- Holds both lenses of a laser welding head in line with the fibre, and lifts out as one unit for cleaning.
- Datum: the face that the fibre receiver sits on; distances run down the beam.
- Receiver: 27 mm spigot, 3 mm long, four M4 screws on a 47 mm circle. The fibre's tip lies 4 mm above the datum.
- Collimating lens: 30 mm, 4 mm edge, upper edge 96 mm from the fibre's tip.
- Then a 10 mm spacer, a second lens with the same edge, and a clamping ring with an M33 × 1 thread, 7 mm high.
- Head body: 38 mm bore, 114 mm deep from its top face, with M4 threads for the same screws. That face lies 8 mm below the datum.
- Beam 20 mm wide after the first lens; 2 kW.
- Cooled through the body. Yearly number: 200.

Fibre and lenses must share one axis, so a single turned piece carries both, and every diameter that matters lies in it. The material is 6061-T6, which leads heat well to the cooled body.

The first lens rests on a shoulder 92 mm below the datum, which with the tip's 4 mm makes the 96 mm asked for. Above it the bore is 27 mm, which also centres the receiver. Below it a 30.1 mm bore lets the lenses slide in and keeps the first within 0.05 mm of the axis. The second is guided over only the last 1.2 mm of its edge, because the thread, its run-out and a 0.3 mm chamfer take up the rest.

The outside is 37.96 mm, to slide into the body. The tube is 119 mm long and ends 3 mm above the bore's floor, so the 8 mm flange alone sets its height. The receiver's four M4 screws pass through the flange and clamp both.

CAD program (FreeCAD, mm):

```python
"""Lens tube. z runs up the beam, toward the fibre; the brief's datum, the receiver's face, lies at z = 344."""

import math
import FreeCAD as App
import Part
from FreeCAD import Vector

EDGE = 0.5
PLAY = 0.04
CLEAR = {3: 3.4, 4: 4.5, 5: 5.5, 6: 6.6, 8: 9, 10: 11}
Z, ORIGIN = Vector(0, 0, 1), Vector(0, 0, 0)


def polar(radius, angle):
    """A point round the z axis, from x toward y."""
    return Vector(radius * math.cos(math.radians(angle)), radius * math.sin(math.radians(angle)), 0)


def circle_of(centre, diameter, count, start=0):
    return [centre + polar(diameter / 2, start + k * 360 / count) for k in range(count)]


def spin(points):
    """Revolves the half section (radius, height) about the z axis."""
    corners = [Vector(radius, 0, height) for radius, height in points]
    return Part.Face(Part.makePolygon(corners + corners[:1])).revolve(ORIGIN, Z, 360)


BODY_TOP = 336
LENS_TUBE_D = 38
TOP_FLANGE = 56
TOP_CIRCLE = 47
LENS_TUBE_TOP = BODY_TOP + 8
LENS_D = 30
LENS_SEAT = 252
LENS_EDGE = 4
LENS_GAP = 10
LENS_THREAD = 33
LENS_STACK = LENS_SEAT - 2 * LENS_EDGE - LENS_GAP

bottom = LENS_STACK - 9
tube_r = (LENS_TUBE_D - PLAY) / 2
flange_r = TOP_FLANGE / 2
outside = [
    (tube_r - EDGE, bottom),
    (tube_r, bottom + EDGE),
    (tube_r, BODY_TOP),
    (flange_r - EDGE, BODY_TOP),
    (flange_r, BODY_TOP + EDGE),
    (flange_r, LENS_TUBE_TOP - EDGE),
    (flange_r - EDGE, LENS_TUBE_TOP),
]

pitch = 1
inside_edge = 0.3
lens_r = (LENS_D + 0.1) / 2
bore_r = 27 / 2
inside = [
    # The inside thread at its major diameter, and the bore that it runs out in
    (LENS_THREAD / 2, bottom),
    (LENS_THREAD / 2, LENS_STACK + 0.5),
    ((LENS_THREAD - pitch) / 2, LENS_STACK + 0.5),
    ((LENS_THREAD - pitch) / 2, LENS_STACK + 2.5),
    (lens_r + inside_edge, LENS_STACK + 2.5),
    (lens_r, LENS_STACK + 2.5 + inside_edge),
    (lens_r, LENS_SEAT),
    (bore_r + inside_edge, LENS_SEAT),
    (bore_r, LENS_SEAT + inside_edge),
    (bore_r, LENS_TUBE_TOP - inside_edge),
    (bore_r + inside_edge, LENS_TUBE_TOP),
]

LENS_TUBE = spin(outside + inside[::-1])
LENS_TUBE_HOLES = [
    Part.makeCylinder(CLEAR[4] / 2, LENS_TUBE_TOP - BODY_TOP + 2, p)
    for p in circle_of(Z * (BODY_TOP - 1), TOP_CIRCLE, 4, 45)
]

result = LENS_TUBE.cut(LENS_TUBE_HOLES)
Part.show(result)
```
